At each end of a combat robot's fixed 30 mm weapon shaft, a seat must hold the shaft in a thin steel nose. Taking the shaft's centre as datum, the nose has a flat floor 3 mm thick with a 34 mm hole, reaching 75 mm behind and 178 mm ahead; its side flanges stand 58.6 mm from the centre line at the shaft and close in at 10 degrees a side towards the front, with 3.2 mm inside bends. At each end the shaft is plain to 7 mm beyond the nose's floor, and threaded from there outward. A nut 46 mm across flats clamps on the seat with 25 kN, a blow pushes the shaft sideways with 22 kN, and a 16 mm locking pin passes through the upper seat only, 73.3 mm ahead and 10.3 mm to the left. Two are needed a year, and their bores must line up once they are in the robot.

The nose's own 3 mm floor would see 22 kN / (30 x 3) = 240 MPa from the shaft, too close to yield under a shock. A 9.5 mm plate of S355 leaves 8.7 mm of bore below its chamfer, and the shaft's plain part fills 7 mm of that: 22 kN / (30 x 7) = 105 MPa.

The outline tapers with the nose, from 117 mm wide at the rear to 69 mm at the front. That leaves about 7 mm beside each flange for the bend and a weld. It reaches 38 mm behind the shaft, which covers the nut's 27 mm corner radius, and 98 mm ahead, which leaves 17 mm of steel in front of the pin's hole.

The plate is laser-cut with the bore undersize, then bored to 30.2 mm while loose. The small clearance lets both seats be welded on one straight mandrel. The pin's hole is 16.27 mm, so the pin goes in by hand. The lower seat is the same part turned over, and its hole stays empty.

The model, in FreeCAD:

```python
"""Nose seat. The two seats are bored loose, and welded last of all, on a mandrel of the shaft's size through both."""

import math
import FreeCAD as App
import Part
from FreeCAD import Vector

PANEL_T = 3.04
SEAT_T = 9.53
LEAD_IN = 0.8
CORNER_R = 3
RAIL_ANGLE = 10
NOSE_X = 1180
NOSE_HALF = 30
SHAFT_X = 1000
SEAT_REAR = 38
SEAT_FRONT = 98
SEAT_LAND = 7
SEAT_BORE = 30.2
LOCK_R = 74
LOCK_HOLE = 16.27
RAIL_SLOPE = math.tan(math.radians(RAIL_ANGLE))
BAR_ANGLE = 8


def over_x(*corners):
    """The corners and their mirror images in the X axis."""
    return [*corners, *[(x, -y) for x, y in reversed(corners)]]


def circle_of(d, count, start=0):
    turns = [math.radians(start + 360 * k / count) for k in range(count)]
    return [(d / 2 * math.cos(a), d / 2 * math.sin(a)) for a in turns]


def rail_outside(x):
    return NOSE_HALF + (NOSE_X - x) * RAIL_SLOPE


LOCK_AT = circle_of(2 * LOCK_R, 1, BAR_ANGLE)[0]

half = lambda x: rail_outside(SHAFT_X + x) - PANEL_T - SEAT_LAND
points = [Vector(x, y, 0) for x, y in over_x((SEAT_FRONT, half(SEAT_FRONT)), (-SEAT_REAR, half(-SEAT_REAR)))]
seat = Part.Face(Part.makePolygon(points + points[:1])).extrude(Vector(0, 0, SEAT_T))
upright = [e for e in seat.Edges if e.BoundBox.ZLength > SEAT_T / 2]
seat = seat.makeFillet(2 * CORNER_R, upright)

seat = seat.cut(Part.makeCylinder(SEAT_BORE / 2, SEAT_T))
seat = seat.cut(Part.makeCone(SEAT_BORE / 2, SEAT_BORE / 2 + LEAD_IN, LEAD_IN, Vector(0, 0, SEAT_T - LEAD_IN)))
seat = seat.cut(Part.makeCylinder(LOCK_HOLE / 2, SEAT_T, Vector(*LOCK_AT, 0)))

result = seat
Part.show(result)
```
